This part holds the steering bearings of one wheel of a delivery robot, and hangs the wheel unit under a 3 mm chassis plate with a window 101 mm square but open toward the motor (+x), on M6 nuts in two rows 122 mm apart at x −22, 9 and 40 mm from the steering axis. From the plate's underside, two 47 mm bearings lie at −14 to −2 and +10 to +22 mm with a spacer between them, a 47 mm shaft seal at −23.5 to −16.5, a turning flange below −25 and a gear rim above +32; four M8 spacers with 10.97 mm spigots, 2 mm long, stand on an 80 mm square at +5 and carry the motor, whose gear centres they set. Two 8 mm stop pins point down at 39 mm radius, ±73° from +x, and meet a like pin that turns with the wheel at that radius and reaches up to −15; a 10 mm screw head sits under the plate at x −45, 68 mm to one side of the axis or the other; the wheel brings 540 N upward and 430 N sideways at the floor, 272 mm below; 400 a year.

Bearing seats, spigot seats and countersinks must agree with each other, so I mill the part from solid 6061. Both bearings, the circlip groove and the seal share one 46.98 mm bore, cut from below in one set-up. It ends at a 3 mm lip of 41 mm bore, which the upper bearing meets.

The barrel is 60 mm across, 6.5 mm of wall. A 100 mm square pad rises through the window with 0.5 mm of play on three sides and guides the unit in; the countersunk screws, with only 0.3 mm in their holes, then centre it. Beside it an 8 mm flange lies under the plate, so the wheel's upward load goes straight into the chassis, not through the countersunk screws.

The sideways knock makes 430 × 0.272 = 117 N·m. Tipping along the rows about the flange's end, it pulls up to 600 N on an M6 screw.

Of the four spacer seats, two on a diagonal are fitted at 11 mm and the others are opened to 11.5. Two fix the position, and four would fight.

The model, in build123d:

```python
"""Steering housing. Its z 0 is the barrel's lower end, 24 mm below the chassis plate's underside; the constants ending in _Z are heights above the floor."""

import math
from build123d import *

CHASSIS_Z = 272
CLEAR = {3: 3.4, 4: 4.5, 5: 5.5, 6: 6.6, 8: 9}
LEAD_IN = 0.5
PRESS = 0.03  # holes for pressed dowels are reamed this much under size


def pair(x, y):
    return [(-x, y), (x, y)]


def quad(x, y):
    return pair(x, -y) + pair(x, y)


def polar(r, degrees):
    return (r * math.cos(math.radians(degrees)), r * math.sin(math.radians(degrees)))


def level(points, z):
    return [(x, y, z) for x, y in points]


STEER_STOP = 95
GUIDE_Z, GUIDE_H = 148, 77
ARM_Z, ARM_T = GUIDE_Z + GUIDE_H, 14
ARM_RECESS = 2
KINGPIN_Z = ARM_Z + ARM_T - ARM_RECESS
BEARING_D = 47
BEARING_W = 12
RING_SPACER = 12
BEARING_SEAT = BEARING_D - 0.02  # N7
BEARING_Z = KINGPIN_Z + 21
UPPER_BEARING_Z = BEARING_Z + BEARING_W + RING_SPACER
GEAR_Z = UPPER_BEARING_Z + BEARING_W
HOUSING_Z, HOUSING_H, BARREL_D, LIP_D = BEARING_Z - 10, 49, 60, 41
MOUNT_W = 100
MOUNT_T = 13
MOUNT_R = 10
EAR_T, EAR_HALF = 8, [(-MOUNT_W / 2, 52), (-32, 70), (MOUNT_W / 2, 70)]  # the flange under the chassis plate
EAR_SCREWS = [(x, y) for y in (-61, 61) for x in (-22, 9, 40)]
MOUNT_Z = CHASSIS_Z - EAR_T
MOUNT_SCREWS = quad(40, 40)
SPIGOT_SEAT = 2.5
SPIGOT_CLEAR = 11.5
FITTED_D, FITTED, UNFITTED = 11, MOUNT_SCREWS[::3], MOUNT_SCREWS[1:3]
CIRCLIP_GROOVE_D = 49.5
CIRCLIP_GROOVE_W = 1.85
STOP_D = 8
STOP_R = 39
STOP_ANGLE = 180 - STEER_STOP - 2 * math.degrees(math.asin(STOP_D / 2 / STOP_R))
FIXED_STOPS = [polar(STOP_R, -STOP_ANGLE), polar(STOP_R, STOP_ANGLE)]
UP = (0, 0, 1)
DOWN = (0, 0, -1)
ON = (Align.CENTER, Align.CENTER, Align.MIN)
CUT = Mode.SUBTRACT


def facing(spot, way):
    return Plane(tuple(spot), z_dir=way).location


def drill(spots, d, depth, way=DOWN):
    with Locations(*[facing(spot, way) for spot in spots]):
        Cylinder(d / 2, depth, align=ON, mode=CUT)


def sink(spots, d, mouth, way=DOWN):
    """A 90 degree cone from the mouth down to the hole."""
    with Locations(*[facing(spot, way) for spot in spots]):
        Cone(mouth / 2, d / 2, (mouth - d) / 2, align=ON, mode=CUT)


def bore(spots, d, depth, way=DOWN):
    drill(spots, d, depth, way)
    sink(spots, d, d + 2 * LEAD_IN, way)


under, seat = MOUNT_Z - HOUSING_Z, GEAR_Z - HOUSING_Z
with BuildPart() as part:
    with BuildSketch(Plane.XY.offset(under)):
        RectangleRounded(MOUNT_W, MOUNT_W, MOUNT_R)
    extrude(amount=MOUNT_T)
    chamfer(part.edges().group_by(Axis.Z)[-1], LEAD_IN)
    with BuildSketch(Plane.XY.offset(under)) as flange:
        Polygon(*[(x, -y) for x, y in EAR_HALF], *EAR_HALF[::-1], align=None)
        fillet(flange.vertices(), MOUNT_R)
    extrude(amount=EAR_T)
    Cylinder(BARREL_D / 2, HOUSING_H, align=ON)
    ends = part.edges().group_by(Axis.Z)
    chamfer(ends[0] + ends[-1], LEAD_IN)
    drill(level(MOUNT_SCREWS, under), 8, MOUNT_T, UP)
    drill(level(FIXED_STOPS, under), STOP_D - PRESS, MOUNT_T, UP)
    drill(level(EAR_SCREWS, under), CLEAR[6], EAR_T, UP)
    sink(level(EAR_SCREWS, under), CLEAR[6], 2.24 * 6, UP)
    drill(level(FITTED, under + MOUNT_T), FITTED_D, SPIGOT_SEAT)
    drill(level(UNFITTED, under + MOUNT_T), SPIGOT_CLEAR, SPIGOT_SEAT)
    bore([(0, 0, 0)], BEARING_SEAT, seat, UP)
    drill([(0, 0, 0)], LIP_D, HOUSING_H, UP)
    drill([(0, 0, BEARING_Z - HOUSING_Z)], CIRCLIP_GROOVE_D, CIRCLIP_GROOVE_W)

result = part.part
```
